The moving block of a small screw-driven slide carries 300 N and passes on 135 N of thrust; 2,000 are made a year. With the screw's axis at the nut's seat as datum, the nut has an 11 mm pilot and three M3 screws on a 22.2 mm circle, one straight down, reaching 4 mm in; flange and heads take 7 mm in front. The guide block's top, 32 mm wide, is 13.5 mm below the axis and centred 24.5 mm back, with M3 threads 4 mm deep, 25 x 20 mm apart. The load plate takes four M3 screws 25 x 32 mm apart about the same centre, and must clear the far bracket, 9.5 mm above the axis; the motor's bracket, in front of the nut, rises 17.5 mm above it. On the left, a flag needs two M1.6 threads 6 mm below the axis, 10.5 and 17.5 mm back. The end brackets stand 179 mm apart, for 120 mm of stroke and 1.5 mm spare at each end.

Length comes first: 179 - 120 - 3 - 7 leaves 49 mm. The top is 11 mm above the axis, 1.5 mm clear of the far bracket, which makes the block 24.5 mm high; at 33.5 mm it just covers the guide block. The load plate can't pass over the motor's bracket, so it must reach less than 7 mm in front of the nut's seat. It is milled from 6061 bar in four set-ups and anodised.

The 11 mm bore runs right through, so it centres the nut and lets the screw pass. The guide screws sink 12 mm from above, so M3 x 16 screws take 3.5 mm of the 4 mm thread. Their 3.4 mm holes give 0.2 mm of float, which lets the carriage line up sideways with the screw before it is tightened.

The flag's blind holes lie either side of one of those screw holes, which they would otherwise break into. The lowest nut screw is the tight spot: only 0.9 mm of metal is left under its thread.

CAD program (CadQuery, mm):

```python
"""Carriage. Origin on the screw's axis at the face that takes the nut."""

import math
import cadquery as cq

EDGE = 0.3  # chamfer on milled edges and at the mouths of seats
BURR = 0.15  # chamfer at the mouths of screw holes
TAP_DRILL = {1.6: 1.25, 3: 2.5}
M3_CLEAR = 3.4
M3_CBORE = 6
GUIDE_H = 16
BLOCK_HOLES = (25, 20)
FOOT_DROP = 27.5  # from the screw down to the brackets' feet
BASE_T = 8
GROOVE_DEPTH = 2
AXIS_Z = BASE_T + FOOT_DROP
RAIL_Z = BASE_T - GROOVE_DEPTH
NUT_PCD = 22.2
NUT_BORE = 11
NUT_SPOTS = [(NUT_PCD / 2 * math.cos(math.radians(a)), NUT_PCD / 2 * math.sin(math.radians(a))) for a in (30, 150, 270)]
CARRIAGE_W, CARRIAGE_L, CARRIAGE_TOP = 33.5, 49, 11
CARRIAGE_DROP = AXIS_Z - RAIL_Z - GUIDE_H
LOAD_HOLES, LOAD_TAP, LOAD_DRILL = (25, 32), 6, 7.5
CARRIAGE_CBORE_DEPTH, NUT_TAP, NUT_DRILL = 12, 4.8, 5.6
FLAG_H = 5
FLAG_TOP = -3.5
FLAG_SCREW_YS, FLAG_SCREW_Z = (10.5, 17.5), FLAG_TOP - FLAG_H / 2
SMALL_TAP, SMALL_DRILL = 2.6, 3.2  # M1.6 holes

top = cq.Workplane("XY", origin=(0, CARRIAGE_L / 2, CARRIAGE_TOP))
nut_face = cq.Workplane("XZ")
flag_face = cq.Workplane(cq.Plane((-CARRIAGE_W / 2, 0, FLAG_SCREW_Z), (0, 1, 0), (-1, 0, 0)))

carriage = (
    cq.Workplane("XY", origin=(0, 0, -CARRIAGE_DROP))
    .box(CARRIAGE_W, CARRIAGE_L, CARRIAGE_DROP + CARRIAGE_TOP, centered=(True, False, False))
    .edges()
    .chamfer(EDGE)
)

carriage = (
    carriage.copyWorkplane(top)
    .rarray(*BLOCK_HOLES, 2, 2)  # size 15 guide block; 0.2 mm of float lets the carriage follow the screw
    .cboreHole(M3_CLEAR, M3_CBORE, CARRIAGE_CBORE_DEPTH)
    .rarray(*LOAD_HOLES, 2, 2)
    .cboreHole(TAP_DRILL[3], 3, LOAD_TAP, LOAD_DRILL)
    .faces(">Z")
    .edges("%CIRCLE")
    .chamfer(BURR)
)

carriage = (
    carriage.copyWorkplane(nut_face)
    .cskHole(NUT_BORE, NUT_BORE + 2 * EDGE, 90)
    .pushPoints(NUT_SPOTS)
    .cboreHole(TAP_DRILL[3], 3, NUT_TAP, NUT_DRILL)
)

carriage = (
    carriage.copyWorkplane(flag_face)
    .pushPoints([(y, 0) for y in FLAG_SCREW_YS])
    .cboreHole(TAP_DRILL[1.6], 1.6, SMALL_TAP, SMALL_DRILL)
)

result = carriage
```
